This shaft leaves a lathe's feed gearbox on the right, drives the feed rod and, through a gear, the leadscrew. Positions run rightward from the outer face of the box's left wall.

- Bearings 6004: 0 to 12 and 385 to 397 mm, in open seats; plates hold them from outside.
- Twin gear, with a 56 mm key: centred at 155 mm.
- Single gear, with a 20 mm key: centred at 311 mm.
- Lip seal for 20 mm: 397 to 404 mm.
- Feed rod coupling: 20 mm bore from 405 to 423 mm, 4 mm cross pin at 413 mm.

Keys are 6 x 6 and gear bores 20.03 mm. An M6 set screw opposite its key holds each gear endwise. Both gears already lie in the box when the shaft, keys fitted, is pushed in from the left. Peak loads: single gear 14 N m, rod 1.8 N m, twin gear 660 N sideways at 181 mm. Oil splashes inside; 300 a year.

The way it is assembled decides the shape. The shaft must slide through two gears that already lie in the box, so it has no shoulders: it is 20 mm all along its 422 mm. The bearing seats are only 0.01 mm larger, and bores of 20.03 mm pass them.

Circlip grooves of 19 mm, just inside each bearing, do the work of shoulders. With the plates outside, they fix the shaft endwise.

Both key seats lie on one line. The single gear's key has to travel through the twin gear's keyway on its way in, and would jam if it were turned.

C45, turned and ground, carries the bending: 660 N x 175 x 210 / 385 mm on the 16.5 mm core under the key (441 mm³) is 143 N/mm². Grinding gives the bearings their fit and the seal a smooth track. The cross hole for the coupling is 3.98 mm, so the 4 mm pin is a press fit.

The model, in CadQuery:

```python
"""Feed output shaft. z runs rightward from the outer face of the box's left wall."""

import math
import cadquery as cq

SHAFT = 20
KEY = (6, 6, 3.5, 2.8)  # width, height, depth in the shaft, in the hub
BEARING = (20, 47, 12)  # bore, outside, width; only the width is used, and a 6004 is 42 outside
CIRCLIP = (19, 1.2)  # groove, thickness
PRESS = 0.02
K5 = 0.01
FEED_ROD_START = 560
COUPLING_PIN_X = 549
FEED_W = 12
GROOVE_W = 12.4
CRANK_R = 36
LEVER_SWING = 44
SHIFT = CRANK_R * math.sin(math.radians(LEVER_SWING / 2))
SLIDER_HALF = GROOVE_W / 2 + FEED_W
TWIN_HALF = SLIDER_HALF + SHIFT
BOX_X = (136, 533)
BOX_CLIP_X, FEED_SEAT_X = BOX_X[0] + BEARING[2], BOX_X[1] - BEARING[2]
LEVER_X = {"fourfold lever": 291, "leadscrew lever": 415}

# A ground shaft of 20 with its key seats and its bearing seats k5.
# The places above count from a zero 136 mm left of the box; taking off start gives z.
start = BOX_X[0]
length = FEED_ROD_START - 2 - start
shaft = cq.Workplane("XY").circle(SHAFT / 2).extrude(length).faces("<Z or >Z").edges().chamfer(0.5)

# bearing seats
for x in (BOX_X[0], FEED_SEAT_X):
    journal = cq.Workplane("XY", origin=(0, 0, x + 0.5 - start)).circle((SHAFT + K5) / 2).extrude(11)
    shaft = shaft.union(journal)

# circlip grooves
groove, thick = CIRCLIP
for x in (BOX_CLIP_X, FEED_SEAT_X - thick):
    ring = (
        cq.Workplane("XY", origin=(0, 0, x - 0.05 - start))
        .circle(SHAFT / 2 + 1)
        .circle(groove / 2)
        .extrude(thick + 0.1)
    )
    shaft = shaft.cut(ring)

# key seats
width, _, deep, _ = KEY
seats = [(LEVER_X["fourfold lever"], 56), (LEVER_X["leadscrew lever"] + TWIN_HALF, 20)]
for middle, long in seats:
    keyseat = (
        cq.Workplane("YZ", origin=(SHAFT / 2 - deep, 0, middle - start))
        .slot2D(long, width, 90)
        .extrude(deep + 1)
    )
    shaft = shaft.cut(keyseat)

# coupling pin hole
pin = (
    cq.Workplane("XZ", origin=(0, 0, COUPLING_PIN_X - start))
    .circle((4 - PRESS) / 2)
    .extrude(11, both=True)
)

result = shaft.cut(pin)
```
